Inner side frame of a toy's track unit. It carries the whole unit on the body. Datum: front wheel axis; u aft, v across, w from the belt's middle toward the body; mm.

- Body: trunnion at u 157.4, end face at w 33.8, drafted from Ø24.4 at its root to Ø24.15 at that face, with three spokes 5.4 wide there and screw pilots on radius 8.6; a Ø4 drive shaft comes through it.
- Standing pins: Ø4 for the sprocket at u 204; Ø3 for a gear at u 180.3; Ø3 for the front arm at u 59, 6 above the centre line. The outer cover holds the far ends of the sprocket's and the arm's pins, the gear cover that of the gear's.
- Outer cover: screw tubes at u/v 50/±16.5 and 116.5/±13.4, seats at w 1.
- Gear cover: seat at w 13.4, at 137/±6.5; its skirt runs round the gears and reaches w 19.2.
- Arm and belt (32 wide) move inside w 19, all but the arm's hub, which reaches w 23 ahead of u 8.2 with the arm down. The arm lifts 45°; it has slots for the two front screw posts and stops against them, and its spring pushes on the upper one.
- Loads: 50 N sideways at u 0; 0.15 N m of drive torque.
- 100,000 a year, half for each side of the vehicle. Grit.

Left and right units need the arm pin on opposite sides of the centre line. I make the housing symmetric and give it both seats, so one ABS moulding and one tool serve both sides.

The knock is 50 N x 157 mm = 7.9 N m on the trunnion. If the rear screw held it alone, 20.8 mm from the trunnion's front edge, it would carry 380 N. So the floor under the screw heads is 2.5 mm thick, while the armour's walls are 1.5. A spigot surrounds the trunnion. Dogs 3.2 mm high stand between its spokes and take the drive torque, which spares the screws.

The pins press into round blind seats, 0.04 mm tight, so that they stand straight while gears and arm go on. Arm and sprocket seats are about 3.5 mm deep.

The plate begins at w 19.2, clear of the arm's side, and at u 8.4, 0.2 mm behind the arm's hub. It reaches past the belt's edge as a guard, and a U-shaped wall behind the arm keeps off grit from the front. That wall is open toward the sprocket, so the gears rely on the gear cover's skirt, which meets the plate all round them. About 0.5 mm stays open round the sprocket's hub, where fine grit can still get in.

CAD program (CadQuery, mm):

```python
"""Pod housing."""

import math
import cadquery as cq

WHEELBASE = 204
TRACK_Y = 85
HINGE_U, HINGE_V = 59, 6            # arm hinge behind the front axle; it lies above the line of the axles, so that the belt stays taut as the arm lifts
SIDES = -1, 1
WALL = 1.5
DRAFT, BOSS_DRAFT = 1, 0.6
BEVEL = 25                          # slope of the flanks of a relief
POST_R, PILOT_R = 2.8, 1.08         # boss for a 2.6 tapping screw
SHANK_ROOM_R = 1.42
TIGHT = -0.04
IDLER_PIN = (3, 12)
HINGE_PIN = (3, 45)
REAR_PIN = (4, 45)
PIN_FLOAT = 0.2                     # at each end of a pin
THIRDS = 0, 120, 240
POD_MODULE, CLUTCH_TEETH, IDLER_TEETH, SPROCKET_TEETH = 0.8, 25, 32, 27
IDLER_U = WHEELBASE - POD_MODULE * (SPROCKET_TEETH + IDLER_TEETH) / 2 - 0.1
DRIVE_U = IDLER_U - POD_MODULE * (CLUTCH_TEETH + IDLER_TEETH) / 2 - 0.1
IDLER_HUB_END = -21.8
TRUNNION_END = 51.2
TRUNNION_R = 12.2
TRUNNION_SCREWS = [(8.6 * math.cos(math.radians(a)), 8.6 * math.sin(math.radians(a))) for a in THIRDS]
SPOKE_W, DOG_R, DOG_H = 2.8, (6.2, 10.3), 3.2   # dogs of the pod between the spokes of the trunnion carry the pod's torque
PLATE_IN, PLATE_OUT = 19.2, 21.2
TONGUE_TOP, MIDDLE_TOP, STEP_TOP, ARMOUR_TOP, PANEL_TOP, HUB_TOP = 23.4, 24.4, 25.1, 26.2, 23.7, 24.4
TAIL_R = 21.5
PIN_END = REAR_PIN[1] / 2 + PIN_FLOAT   # floor of the blind pin holes
POD_SCREWS = [(50, 16.5), (50, -16.5), (116.5, 13.4), (116.5, -13.4)]
POD_JOIN = -1
GEAR_COVER_W = -13.4, -11.9
GEAR_COVER_SCREWS = [(137, 6.5), (137, -6.5)]
DRUM_R, DRUM_TOP, SPIGOT_R, SPIGOT_END, BULGE_R, BULGE_TOP = 15.6, 29.5, 14.1, 37.5, 14, 25.5
SPIGOT_FLOOR, SPIGOT_FLOOR_T = TRACK_Y - TRUNNION_END, 2.5      # the whole pod hangs on this floor and its three screws
IDLER_PIN_END = 25.6
PLATE = [(8.4, 14.6), (23.5, 19.4), (29.5, 26.8), (57, 26.2), (65, 35), (73, 35), (104, 33.7), (108, 29.8), (153, 28.3), (160, 21.8), (196, 19.5)]
FRAME_WALL, FRAME_T = [(93, 19), (97, 23.2), (183, 18.3)], 1.7
TONGUE = [(8.6, 14.4), (24, 19.2), (33, 19.2)]
ARMOUR = [(24.2, 19.3), (29.8, 26.4), (92, 24.8), (101, 12.6), (134.5, 5.8)]
ARMOUR_ROOM = [(11, 12.6), (25.5, 17), (31.5, 23.8), (90.5, 22.3), (99, 10.4), (131, 3.8)]
RAIL_ROOM = [(56, 22.2), (89.5, 21.4), (94, 15), (94, 11), (56, 13.6)]
CHANNEL = [(22, 18.2), (44, 15.2), (46.5, 12), (88, 8.3)]
TONGUE_STEP = [(20, 17.6), (26, 17.6), (26, 11), (31, 8)]
CHANNEL_STEP = [(59, 11.2), (86, 8.8)], [(67.5, 5)]
WEDGE = [(86, 6), (121, 1.6)]
STUDS = [[(20, 5.2), (25.5, 4.2)], [(58, 4.6), (63, 3.8)]]
DIMPLES = [[(38.5, 4.8), (43.5, 3.8)], [(75.5, 4.2), (80, 3)]]
VENT, VENT_PITCH = [(64.5, 27.6), (69, 27.5), (75.5, 32.8), (71, 32.9)], (11.8, -0.4)
INNER_PANEL = [(101, 12), (108, 21.2), (139, 19.8), (145, 11)]
INNER_PANEL_ROOM = [(102, 9.5), (109, 19.2), (138, 17.8), (142, 11.5)]
INNER_SCALES = [[(190, 14), (196, 19), (209, 19.5), (213.5, 13), (208, 6.5), (197, 8)], [(215, 12), (219.5, 13), (223.5, 5), (223.5, 1), (211.5, 1), (210.3, 5.5)]]


def sin(angle):
    return math.sin(math.radians(angle))


def cos(angle):
    return math.cos(math.radians(angle))


def tan(angle):
    return math.tan(math.radians(angle))


def flip(points):
    return [(x, -y) for x, y in reversed(points)]


def both(half):
    """The outline of which half is the side above the x axis."""
    return [*half, *flip(half)]


def pair(points):
    return [points, flip(points)]


def box(x0, x1, y0, y1):
    return [(x0, y0), (x1, y0), (x1, y1), (x0, y1)]


def row(points, pitch, count):
    return [[(x + k * pitch[0], y + k * pitch[1]) for x, y in points] for k in range(count)]


def turn(points, angle, at=(0, 0)):
    return [(at[0] + x * cos(angle) - y * sin(angle), at[1] + x * sin(angle) + y * cos(angle)) for x, y in points]


def inset(points, distance):
    """The outline with each side moved inward."""
    corners = [cq.Vector(*p) for p in points]
    sides = list(zip(corners, corners[1:] + corners[:1]))
    hand = math.copysign(1, sum(a.cross(b).z for a, b in sides))
    normals = [cq.Vector(0, 0, hand).cross(b - a).normalized() for a, b in sides]
    moved = [p + (m + n) * (distance / (1 + m.dot(n))) for p, m, n in zip(corners, normals[-1:] + normals, normals)]
    return [(p.x, p.y) for p in moved]


def group(parts):
    """Several bodies on one stack, to be joined or cut in one go."""
    return cq.Workplane().newObject([solid for part in parts for solid in part.solids().vals()])


def pad(points, z0, z1, slope=DRAFT):
    """A drafted pad or pocket that has the outline at z0 and narrows toward z1."""
    return (
        cq.Workplane("XY", origin=(0, 0, z0))
        .polyline(points).close()
        .workplane(offset=z1 - z0)
        .polyline(inset(points, abs(z1 - z0) * tan(slope))).close()
        .loft(ruled=True)
    )


def turned(profile, at=(0, 0)):
    """A body of revolution from (radius, z) corners."""
    return cq.Workplane("XZ").polyline(profile).close().revolve(360, (0, 0, 0), (0, 1, 0)).translate((*at, 0))


def cone(at, radius, z0, z1, slope=DRAFT):
    """A drafted round boss or recess that has the radius at z0 and narrows toward z1."""
    return turned([(0, z0), (radius, z0), (radius - abs(z1 - z0) * tan(slope), z1), (0, z1)], at)


def ring(at, inner, outer, z0, z1, slope=DRAFT):
    lean = abs(z1 - z0) * tan(slope)
    return turned([(inner, z0), (outer, z0), (outer - lean, z1), (inner + lean, z1)], at)


def seat(at, diameter, mouth, floor, lead=0.3, slope=0, flare=0.3):
    """A hole for a pin, bush or screw, with a lead-in at its mouth."""
    r, start = diameter / 2, mouth + math.copysign(lead, floor - mouth)
    return turned([(0, mouth), (r + flare, mouth), (r, start), (r - abs(floor - start) * tan(slope), floor), (0, floor)], at)


def post_radius(length):
    return POST_R + abs(length) * tan(BOSS_DRAFT)


def post(at, root, tip):
    return cone(at, post_radius(tip - root), root, tip, BOSS_DRAFT)


def pilot(at, tip, floor):
    return seat(at, 2 * PILOT_R, tip, floor, slope=BOSS_DRAFT)


TAIL, DRIVE, IDLER = (WHEELBASE, 0), (DRIVE_U, 0), (IDLER_U, 0)
SPIGOT_SCREWS = [(DRIVE_U + x, y) for x, y in TRUNNION_SCREWS]
HINGE_SEATS = [(HINGE_U, s * HINGE_V) for s in SIDES]           # left and right pod share their mouldings: the pin takes the upper seat


def frame_wall():
    """The U-shaped wall between cover and housing; its front corners are cut off, so that the belt's lugs find no edge."""
    inside = [(u if k < 2 else FRAME_WALL[2][0], v) for k, (u, v) in enumerate(inset(both(FRAME_WALL), FRAME_T)[:3])]
    half = inside + FRAME_WALL[::-1]
    return both(half)


def pod_plate():
    """What the cover and the housing of a pod have in common: plate, armour, belt guards and frame wall."""
    lugs = [turn(box(TAIL_R - 3, TAIL_R + 1.4, -6, 6), a, TAIL) for a in (0, 64, -64)]
    return (
        pad(both(PLATE), PLATE_IN, PLATE_OUT, 3)
        .union(group([cone(TAIL, TAIL_R, PLATE_IN, PLATE_OUT, 3)] + [pad(lug, PLATE_IN, PLATE_OUT, 3) for lug in lugs]))
        .union(group([pad(both(TONGUE), PLATE_OUT - 0.1, TONGUE_TOP, 32), pad(both(ARMOUR), PLATE_OUT - 0.1, ARMOUR_TOP, 20), pad(frame_wall(), PLATE_IN + 0.1, 0.05, BOSS_DRAFT)]))
        .cut(group([pad(both(CHANNEL), ARMOUR_TOP + 0.1, MIDDLE_TOP, 12), pad(both(TONGUE_STEP), ARMOUR_TOP + 0.1, TONGUE_TOP, 8)]))
        .union(pad(both(CHANNEL_STEP[1] + CHANNEL_STEP[0]), MIDDLE_TOP - 0.1, STEP_TOP, 12))
        .union(group([pad(both(STUDS[0]), TONGUE_TOP - 0.1, TONGUE_TOP + 0.8, 15), pad(both(STUDS[1]), MIDDLE_TOP - 0.1, MIDDLE_TOP + 0.8, 15)]))
        .cut(group([pad(both(DIMPLES[0]), MIDDLE_TOP + 0.1, MIDDLE_TOP - 0.7, 15), pad(both(DIMPLES[1]), STEP_TOP + 0.1, STEP_TOP - 0.8, 15), pad(both(WEDGE), ARMOUR_TOP + 0.1, STEP_TOP, 15)]
                   + [pad(p, PLATE_OUT + 0.1, PLATE_OUT - 0.8, 10) for vent in row(VENT, VENT_PITCH, 3) for p in pair(vent)]))
    )


def armour_rooms():
    """The hollows behind the armour, which leave the frame wall its root."""
    rear = pad(box(34, 140, -30, 30), PLATE_IN - 1, ARMOUR_TOP)
    return (
        pad(both(ARMOUR_ROOM), PLATE_IN, TONGUE_TOP - WALL, 8)
        .union(pad(both(ARMOUR_ROOM), PLATE_IN, MIDDLE_TOP - WALL, 8).intersect(rear))
        .union(group([pad(p, MIDDLE_TOP - WALL - 0.1, ARMOUR_TOP - WALL, 15) for p in pair(RAIL_ROOM)]))
        .cut(pad(inset(both(DIMPLES[0]), -1.8), MIDDLE_TOP - 1, MIDDLE_TOP - WALL - 0.7, 15))
        .cut(pad(frame_wall(), PLATE_IN - 0.1, ARMOUR_TOP, -DRAFT))
    )


floor, idler_boss = SPIGOT_FLOOR - SPIGOT_FLOOR_T, 0.2 - IDLER_HUB_END
seats = [(TAIL, REAR_PIN, PLATE_IN, PIN_END), (IDLER, IDLER_PIN, idler_boss, IDLER_PIN_END)] + [(at, HINGE_PIN, PLATE_IN, PIN_END) for at in HINGE_SEATS]
housing = pod_plate().union(group(
    [pad(both(INNER_PANEL), PLATE_OUT - 0.1, PANEL_TOP, BEVEL), cone(TAIL, 6, PLATE_OUT - 0.1, HUB_TOP, 15)]
    + [pad(p, PLATE_OUT - 0.1, PLATE_OUT + 1.1, BEVEL) for s in INNER_SCALES for p in pair(s)]))
# the drum and spigot that carry the pod, and the seat of the idler gear
housing = housing.union(group([
    cone(DRIVE, DRUM_R, PLATE_OUT - 0.1, DRUM_TOP), cone(DRIVE, SPIGOT_R, DRUM_TOP - 0.1, SPIGOT_END),
    cone(IDLER, BULGE_R, PLATE_OUT - 0.1, BULGE_TOP, 3), cone(IDLER, 6.5, BULGE_TOP - 0.1, BULGE_TOP + 2, 3)]))
# hollows, posts and pin seats
housing = housing.cut(armour_rooms())
housing = housing.cut(group([
    pad(both(INNER_PANEL_ROOM), PLATE_IN, PANEL_TOP - WALL, BEVEL), cone(DRIVE, DRUM_R - 1.6, PLATE_IN, DRUM_TOP - WALL),
    cone(DRIVE, SPIGOT_R - 1.6, PLATE_IN, floor), cone(IDLER, BULGE_R - WALL, PLATE_IN, BULGE_TOP - WALL, 3)]))
housing = housing.union(group(
    [post(at, z, -POD_JOIN) for at, z in zip(POD_SCREWS, (MIDDLE_TOP - 0.1, MIDDLE_TOP - 0.1, PANEL_TOP - 0.5, PANEL_TOP - 0.5))]
    + [post(at, PANEL_TOP - 0.5, -GEAR_COVER_W[0]) for at in GEAR_COVER_SCREWS]
    + [cone(at, 3.4, PIN_END + 0.3, PLATE_IN) for at in HINGE_SEATS] + [cone(IDLER, 3.4, BULGE_TOP - 1, idler_boss)]))
housing = housing.cut(group(
    [pilot(at, -POD_JOIN, PLATE_OUT) for at in POD_SCREWS] + [pilot(at, -GEAR_COVER_W[0], PLATE_OUT + 0.3) for at in GEAR_COVER_SCREWS]
    + [seat(at, pin[0] + TIGHT, mouth, end) for at, pin, mouth, end in seats]
    + [cone(DRIVE, TRUNNION_R + 0.2, SPIGOT_END, SPIGOT_FLOOR, 4), cone(DRIVE, 3, floor, SPIGOT_FLOOR, 0)]
    + [cone(at, SHANK_ROOM_R, floor, SPIGOT_FLOOR, 0) for at in SPIGOT_SCREWS]))
spokes = group([pad(turn(box(0, TRUNNION_R, -SPOKE_W, SPOKE_W), a, DRIVE), SPIGOT_FLOOR, SPIGOT_END, -1.5) for a in THIRDS])
housing = housing.union(ring(DRIVE, *DOG_R, SPIGOT_FLOOR, SPIGOT_FLOOR + DOG_H, 3).cut(spokes))

result = housing
```
